A 103 kg indoor crate carrier, 50 a year, needs a frame to join its wheels, drive and column; the datum is the floor under the column's axis, x right, y forward, z up. Two cross plates lie on it at z = 149, with M6 holes at x = ±183, y = -60, 15, 90, 172, 210, 248 and 6 mm dowels at y = -22 and 191; at z = 19 stand axle blocks on (±148.5, -250), with M8 threads 17 and pins 30 either side along y, and hinge blocks on (±137, 80), with M6 threads at 17 and a central dowel. It must clear 100 x 30 wheels at x = ±186, whose 17.9 mm axle collars pass outward at z = 50, and a drive sweeping 130 round (0, 260), fit a shell 440 wide inside, and let hands reach the plugs of motor drivers at y = -15 from the sides. M4 screws also hold to it the drivers' plate, which shuts a 312 x 78 hatch on (0, -15) from below, at x = 0 and ±150, y = -61 and 31; a floor reader on (0, 72), which looks through an 84 x 44 window, at x = ±57; the strap of a battery on (0, -173), at x = ±132, y = -174 and -156; and a skirt on each side at z = 27, y = -190, -45, 100 and 245. Two M5 posts for the shell stand at z = 149 on (±188, -220).

Wheels, drive and column bolt to two levels, z = 19 and z = 149, so I fold one sheet into a floor, two side walls and inward ledges 42 mm wide. Laser-cut 5052, 4 mm thick, bends at a 5 mm radius without tools of its own, which suits 50 a year.

The walls stand at x = ±208. Behind y = -200 the floor narrows to ±160, 11 mm clear of the tyres. Ahead of y = 122 it is open between ±150 for the swinging drive.

Folding scatters the width by some tenths. So the right dowel of each cross plate gets a reamed hole and the left one a slot of 9 x 6.3 mm. The axle collars pass through 20 mm holes in the walls and float there with about 1 mm all round, so that the wall never sets the wheels' position. Holes of 18 mm would leave a 17.9 mm collar 0.05 mm all round, which the coating alone takes, and folding scatters their height by some tenths too.

Each wall has three windows of 130 x 72 mm; through the middle one a hand reaches the plugs. A 35 mm lip stiffens the rear edge. The eight M4 holes for the skirts lie only 1 mm from the bend, where folding would pull them out of round, so they are drilled and tapped afterwards. The tray is then powder-coated, with the threads, the 14 holes for the M6 and M5 clinch nuts and the eight 6.02 mm dowel holes masked, since even a thin coat would shut out nuts and pins.

CAD program (build123d, mm):

```python
"""Chassis tray."""

from build123d import *

SIDES = (1, -1)
SNUG = 0.02  # a reamed dowel hole over its pin
CLEAR = {3: 3.4, 4: 4.5, 5: 5.5, 6: 6.6, 8: 9, 10: 11}


def grid(xs, ys):
    return [(x, y) for x in xs for y in ys]


def both(*values):
    return [side * value for side in SIDES for value in values]


POST_X = 188
POST_REAR = -220
TRAY_T, TRAY_R, TRAY_HALF, TRAY_Z, TRAY_TOP = 4, 5, 208, 15, 149
TRAY_REAR, TRAY_FRONT, TRAY_LEDGE, TRAY_LIP = -300, 270, 42, 35
FLOOR_Z = TRAY_Z + TRAY_T
BAY_HALF, BAY_Y = 150, 122
SIDE_WINDOW, SIDE_WINDOWS, AXLE_WAY = (130, 72), grid((-135, 15, 165), [92]), 20  # the axle collars of 17.9 float in their holes
WELL_X, WELL_Y = 160, -200  # the floor is cut away round the rear wheels
BRIDGE_X = 183
CLINCH_HOLE = {5: 6.4, 6: 8.7}
COLUMN_BRIDGE_SCREWS = grid(both(BRIDGE_X), (-60, 15, 90))
DRIVE_BRIDGE_SCREWS = grid(both(BRIDGE_X), (172, 210, 248))
COLUMN_BRIDGE_DOWELS, DRIVE_BRIDGE_DOWELS = grid(both(BRIDGE_X), [-22]), grid(both(BRIDGE_X), [191])
LEDGE_HOLES, LEDGE_SLOTS = zip(COLUMN_BRIDGE_DOWELS, DRIVE_BRIDGE_DOWELS)
LEDGE_SLOT = (9, 6.3)
CRADLE_WINDOW = (200, 130)
SKIRT_Z = 12
SKIRT_H = 30
SKIRT_SCREWS = grid(range(-190, 246, 145), [SKIRT_Z + SKIRT_H / 2])
TYRE_D = 100
TYRE_W = 30
AXLE_Z = TYRE_D / 2
REAR_Y = -250
WHEEL_X = 186
WHEEL_SPACER = (17, 12.2, 10)  # outside, bore, length
BLOCK_T = 25
BLOCK_X = WHEEL_X - TYRE_W / 2 - WHEEL_SPACER[2] - BLOCK_T / 2
BLOCK_SCREWS, BLOCK_DOWELS = grid([0], both(17)), grid([0], both(30))
ROCKER_Y = 80
HINGE_X = 137
HINGE_SCREWS = grid([0], both(17))
BATTERY_Y = -173
STRAP_X = 132
STRAP_Y = -165
STRAP_SCREWS = grid(both(STRAP_X), (STRAP_Y - 9, STRAP_Y + 9))
PLATE_Y = -15
HATCH = (312, 78)
PLATE_SCREWS = grid((-150, 0, 150), both(46))
READER_Y = 72
READER_WINDOW = (84, 44)
READER_SCREWS = grid(both(57), [0])
DOWEL_D = 6
WAYS = {"+x": (1, 0, 0), "-x": (-1, 0, 0), "+y": (0, 1, 0), "-y": (0, -1, 0), "+z": (0, 0, 1), "-z": (0, 0, -1)}
HANGING = (Align.CENTER, Align.CENTER, Align.MAX)
CUT = Mode.SUBTRACT


def seats(way, level, points=((0, 0),)):
    """Places on a face that looks along way; the points give the two other coordinates."""
    k = "xyz".index(way[1])
    return [Plane((*p[:k], level, *p[k:]), x_dir=(0, 1, 0) if k == 0 else (1, 0, 0), z_dir=WAYS[way]).location for p in points]


def shifted(points, *centres):
    return [(x + a, y + b) for a, b in centres for x, y in points]


def drill(places, d, depth):
    with Locations(*places):
        Cylinder(d / 2, depth, align=HANGING, mode=CUT)


def outline(points, r=0, plane=Plane.XY):
    """A closed outline; r rounds all corners, a third number rounds that one."""
    with BuildSketch(plane) as sketch:
        with BuildLine():
            Polyline(*[p[:2] for p in points], close=True)
        make_face()
        for x, y, size in [(*p, r)[:3] for p in points]:
            if size:
                fillet(sketch.vertices().sort_by_distance((x, y, 0))[0], size)
    return sketch.sketch


def prism(points, plane, length, r=0, mode=Mode.ADD):
    extrude(outline(points, r, plane), length, dir=plane.z_dir, mode=mode)


def window(places, size, r, depth):
    with BuildSketch(*[Plane(place) for place in places]) as sketch:
        SlotOverall(*size) if r == size[1] / 2 else RectangleRounded(*size, r)
    extrude(sketch.sketch, -depth, mode=CUT)


def flange(a, b, out, up, leg, t, r, grow=(0, 0)):
    """A square bend that starts at the line a-b on the sheet's inner face and turns from out to up; grow widens its leg at a and b."""
    a, b, out, up = Vector(a), Vector(b), Vector(WAYS.get(out, out)), Vector(WAYS.get(up, up))
    along, plane = (b - a).normalized(), Plane(a + up * r, x_dir=out, z_dir=out.cross(up))
    with BuildSketch(plane) as bend:
        Circle(r + t)
        Circle(r, mode=CUT)
        Rectangle(r + t, r + t, align=(Align.MIN, Align.MAX), mode=Mode.INTERSECT)
    extrude(bend.sketch, (b - a).length, dir=along)
    straight = outline([(r, 0), (r + t, 0), (r + t, leg), (r, leg)], plane=plane.offset(-grow[0] * along.dot(plane.z_dir)))
    extrude(straight, (b - a).length + sum(grow), dir=along)


BLOCKS = grid(both(BLOCK_X), [REAR_Y])
REAR_POSTS = grid(both(POST_X), [POST_REAR])
HINGES = grid(both(HINGE_X), [ROCKER_Y])

t, r, bend = TRAY_T, TRAY_R, TRAY_T + TRAY_R
x, rear = TRAY_HALF - bend, TRAY_REAR + bend
half = [(WELL_X, rear, 0), (WELL_X, WELL_Y, 10), (x, WELL_Y, 0), (x, TRAY_FRONT, 0), (BAY_HALF, TRAY_FRONT, 5), (BAY_HALF, BAY_Y, 20)]
with BuildPart() as tray:
    prism(half + [(-a, b, size) for a, b, size in half[::-1]], Plane.XY.offset(TRAY_Z), t)
    flange((-WELL_X, rear, FLOOR_Z), (WELL_X, rear, FLOOR_Z), "-y", "+z", TRAY_LIP - bend, t, r)
    for side, out, back in ((1, "+x", "-x"), (-1, "-x", "+x")):
        flange((side * x, WELL_Y, FLOOR_Z), (side * x, TRAY_FRONT, FLOOR_Z), out, "+z", TRAY_TOP - TRAY_Z - 2 * bend, t, r, (WELL_Y - rear, 0))
        flange((side * (TRAY_HALF - t), rear, TRAY_TOP - bend), (side * (TRAY_HALF - t), TRAY_FRONT, TRAY_TOP - bend), "+z", back, TRAY_LEDGE - bend, t, r)
        window(seats(out, side * TRAY_HALF, SIDE_WINDOWS), SIDE_WINDOW, 10, t)
        drill(seats(out, side * TRAY_HALF, SKIRT_SCREWS), 4, t)
        drill(seats(out, side * TRAY_HALF, [(REAR_Y, AXLE_Z)]), AXLE_WAY, t)
    window(seats("+z", FLOOR_Z, [(0, READER_Y)]), READER_WINDOW, 6, t)
    window(seats("+z", FLOOR_Z, [(0, BATTERY_Y)]), CRADLE_WINDOW, 20, t)
    drill(seats("+z", FLOOR_Z, shifted(BLOCK_SCREWS, *BLOCKS)), CLEAR[8], t)
    drill(seats("+z", FLOOR_Z, shifted(HINGE_SCREWS, *HINGES)), CLEAR[6], t)
    drill(seats("+z", FLOOR_Z, shifted(BLOCK_DOWELS, *BLOCKS) + HINGES) + seats("+z", TRAY_TOP, LEDGE_HOLES), DOWEL_D + SNUG, t)
    window(seats("+z", TRAY_TOP, LEDGE_SLOTS), LEDGE_SLOT, LEDGE_SLOT[1] / 2, t)
    window(seats("+z", FLOOR_Z, [(0, PLATE_Y)]), HATCH, 4, t)
    drill(seats("+z", FLOOR_Z, STRAP_SCREWS + shifted(PLATE_SCREWS, (0, PLATE_Y)) + shifted(READER_SCREWS, (0, READER_Y))), 4, t)
    drill(seats("+z", TRAY_TOP, COLUMN_BRIDGE_SCREWS + DRIVE_BRIDGE_SCREWS), CLINCH_HOLE[6], t)
    drill(seats("+z", TRAY_TOP, REAR_POSTS), CLINCH_HOLE[5], t)

result = tray.part
```
